A crossed roller bearing of 80 mm outside diameter and 13 mm width carries a robot's elbow, with 220 N m of tilt, and needs a holder that also takes a 58 x 72 x 8 lip seal on the side of the inner arm. With zero at the bearing's lower face and up toward the motor, the outer arm has a 98 mm bore and its underside at -1 mm, the inner arm turns past at -13 mm, and the gear housing's spigot presses the ring from above and seals in the holder's bore with an O-ring of 1.5 mm cord at +15.25 mm, its shoulder at +17.3 mm with eight holes for M4 screws on an 88 mm circle. The rollers run on a 64.3 mm circle, the ring may be 0.1 mm narrow, the joint is greased and partly in view, and 400 a year are wanted.

The screws can only come from the motor's side, so the cap is a cup: the bearing drops in, and the housing closes it from above. The cup is 17 mm deep, 13 for the bearing and 4 for the spigot. Its rim stays 0.3 mm from the housing's shoulder, so the force always goes through the ring.

The M4 threads run down into the wall, 12 mm deep. Between thread and bearing only 2 mm of metal remains, which is why the part is C45 and not aluminium. Tilt asks at most 4 x 220 / (8 x 0.088) = 1.25 kN of one screw.

The floor touches the outer ring only, from 68.3 mm outward. Below it an 85 mm neck reaches out of the arm, holds the seal in a pocket 8.5 mm deep and ends 1 mm from the inner arm. It is turned from hollow bar, and zinc plated because the neck shows.

The part in CadQuery (millimetres):

```python
"""J2 bearing cap, the elbow's, drawn upside down: zero is the inner arm's face, the bearing's lower face is at z = -13, and the motor lies toward -Z."""

import cadquery as cq

BODY_PLAY = 0.12  # taken off a gear housing that slides into base or arm
PITCH = {3: 0.5, 4: 0.7, 5: 0.8, 6: 1, 12: 1.75}
TAP_DRILL = {3: 2.5, 4: 3.3, 5: 4.2, 6: 5}
TAP_RUN_OUT = 4  # pitches drilled beyond a blind thread

CUP_TAP = 12
CAP_SPIGOT = 4
CUP_FLOOR = 1

bearing, seal = (50, 80, 13, 64.3, 4.9), (58, 72, 8)
cap_d, cap_h, cap_pcd, body_d = 85, 11, 88, 98

cap_top = -1
neck_low = cap_top - cap_h
bearing_top = neck_low - CUP_FLOOR
bearing_low = bearing_top - bearing[2]
cap_end = bearing_low - CAP_SPIGOT

seat, seal_r, throat, neck = bearing[1] / 2, seal[1] / 2, bearing[3] / 2 + 2, cap_d / 2
floor, body = cap_top - seal[2] - 0.5, body_d / 2 - BODY_PLAY / 2

cap = (
    cq.Workplane("XZ")
    .polyline([
        (neck, cap_top), (seal_r, cap_top), (seal_r, floor), (throat, floor), (throat, bearing_top),
        (seat, bearing_top), (seat, cap_end), (body, cap_end), (body, neck_low), (neck, neck_low),
    ])
    .close()
    .revolve(360, (0, 0, 0), (0, 1, 0))
)
cap = cap.faces(">Z").edges().chamfer(0.5)
cap = cap.edges(cq.selectors.RadiusNthSelector(-1)).chamfer(0.5)
cap = cap.faces("<Z").edges(cq.selectors.RadiusNthSelector(0)).chamfer(0.6)

# tapped M4 from the cup's rim
for d, depth in [(4, CUP_TAP), (TAP_DRILL[4], CUP_TAP + TAP_RUN_OUT * PITCH[4])]:
    cap = (
        cap.faces("<Z").workplane(origin=(0, 0, cap_end))
        .polarArray(cap_pcd / 2, 0, 360, 8)
        .hole(d, depth)
    )

result = cap
```
